Two small lamps mark the nose of a quadcopter, and each needs a lens that spreads its light. We need 20,000 a year.

Take the lens's axis as datum, pointing forward. Two body shells meet in the horizontal plane through that axis. Together they form an opening 15.3 wide and 8.3 high with round ends, in a wall about 1.4 thick. Above and below that plane the wall leans back by 1.5 degrees. Ribs stand behind the wall, above and below, and leave at least 1.47 between themselves and its inner face, up to 6 from the axis. They start 3.5 from the axis.

A standard 5 mm LED enters from behind, on the axis, and needs about 5 of its length held. The lens may stand up to 5 out of the wall. It sees sun, dust and light knocks, and carries no other load.

The shells close round the lens, so it needs no screws. A flange 1.2 thick sits in the gap, which is 1.47 at the flange's edge, with 0.27 of play. It is 12 high against an opening of 8.3, so it overlaps the wall by 1.85 above and below.

The front is a slot shape, 15 x 8, which fills the opening with 0.15 a side. It is 6.6 long with the flange, and its front edge is rounded by 3.6 so that light also leaves sideways.

The LED's seat is 5.04 across at its inner end and 5.2 deep, which leaves 1.4 of material ahead of it. Diffusing PC spreads the light and bears knocks. The part is injection moulded, with one degree of draft on the front and half a degree in the seat, and is gated at the flange, which the wall hides.

If the front were solid on both sides of the seat, it would be up to 4.9 thick there, while the flange that feeds it is 1.2 and freezes first. These ends would sink or hold voids, which show when the lamp is lit. So each end has a pocket from behind, 2.1 wide, 5.2 deep and rounded like the front, that leaves 1.4 toward the outside and round the seat. Its draft is one degree on the outer side and half a degree on the seat's side. Where the seat's wall runs into the front, about 2.5 remains, and a slight sink can still form there.

The model, in CadQuery:

```python
"""Nose lens."""

import math
import cadquery as cq

DRAFT = 1
WALL = 1.4
EYE_W = 15
EYE_H = 8
EYE_PROUD = 4
EYE_FLANGE_H, EYE_FLANGE_T, LED_D, LED_IN = 12, 1.2, 5, 5.1


def tan(degrees):
    return math.tan(math.radians(degrees))


def peg(x, y, tip, root, d, draft=DRAFT):
    """An upright pin, d across at the height of its tip, that widens toward its root."""
    h = abs(root - tip)
    cone = cq.Solid.makeCone(
        d / 2, d / 2 + h * tan(draft), h, cq.Vector(x, y, tip), cq.Vector(0, 0, root - tip)
    )
    return cq.Workplane(obj=cone)


def lamp_seat():
    """Takes the 5 mm lamp"""
    return peg(0, 0, LED_IN + 0.1, 0, LED_D + 0.04, 0.5).faces(">Z").edges().fillet(2.2)


def end_pockets():
    """Hollow the front's ends from behind, so that they don't sink"""
    return (
        peg((EYE_W - EYE_H) / 2, 0, LED_IN + 0.1, 0, EYE_H - 2 * WALL - 0.2)
        .faces(">Z")
        .edges()
        .fillet(2.2)
        .cut(peg(0, 0, -1, LED_IN + 1, LED_D + 2 * WALL + 0.12, 0.5))  # the wall round the lamp's seat
        .mirror("YZ", union=True)
    )


flange = (
    cq.Workplane("XY")
    .rect(EYE_W - 5, EYE_FLANGE_H)
    .extrude(EYE_FLANGE_T)
    .edges("|Z")
    .fillet(1)
)

lens = (
    cq.Workplane("XY")
    .slot2D(EYE_W, EYE_H)
    .extrude(EYE_FLANGE_T + WALL + EYE_PROUD, taper=DRAFT)
    .union(flange)
    .faces(">Z")
    .edges()
    .fillet(EYE_H / 2 - 0.4)
    .cut(lamp_seat())
    .cut(end_pockets())
)

result = lens
```
